Behind the mast of a lifting arm, an air cylinder pulls upward on a lug that stands on a shelf. Design the stiffener between mast and lug.

- Datum: the corner where the mast's back meets the shelf's top.
- Mast: 150 mm round tube, welded to the shelf all round.
- Shelf: 15 mm mild steel; from 61 mm out it is only 130 mm wide.
- Lug: its near edge stands 150 mm out and is 25 mm high; the cylinder's pin is 200 mm out.
- Pull on the pin: up to 10 kN, if full supply pressure reaches the cylinder.
- The cylinder's body hangs over the shelf from about 120 mm out and 95 mm up.
- 120 pieces a year, welded in place.

The shelf cannot take the pull alone. Where it narrows, the lever to the pin is 139 mm, so bending is 10,000 × 139 / 4,875 mm³ = 285 MPa, above the 235 MPa yield of mild steel.

A 12 mm upright plate solves this cheaply. It is laser-cut from S235 and welded to mast, shelf and lug. It stands 115 mm high at the mast, where the moment is greatest, and slopes down to 25 mm at the lug, matching the lug's edge. The slope also passes under the cylinder. At the narrow section the rib is still about 87 mm high; with the shelf it gives about 31,900 mm³, and the stress falls to 44 MPa.

The lower inside corner is cut off by 12 × 12 mm, so the rib clears the weld round the mast's foot.

The part in CadQuery (millimetres):

```python
"""Mast rib."""

import cadquery as cq

COLUMN_D = 150
GUSSET_TOP = 20
GUSSET_T = 12
GUSSET_NOTCH = 12
RIB_H, RIB_LOW = 115, 25
LUG_W = 100
CYL_X = 275
RIB_END = CYL_X - LUG_W / 2

end = RIB_END - COLUMN_D / 2
result = (
    cq.Workplane("XY")
    .polyline([
        (GUSSET_NOTCH, 0),
        (end, 0),
        (end, RIB_LOW),
        (GUSSET_TOP, RIB_H),
        (0, RIB_H),
        (0, GUSSET_NOTCH),
    ])
    .close()
    .extrude(GUSSET_T)
)
```
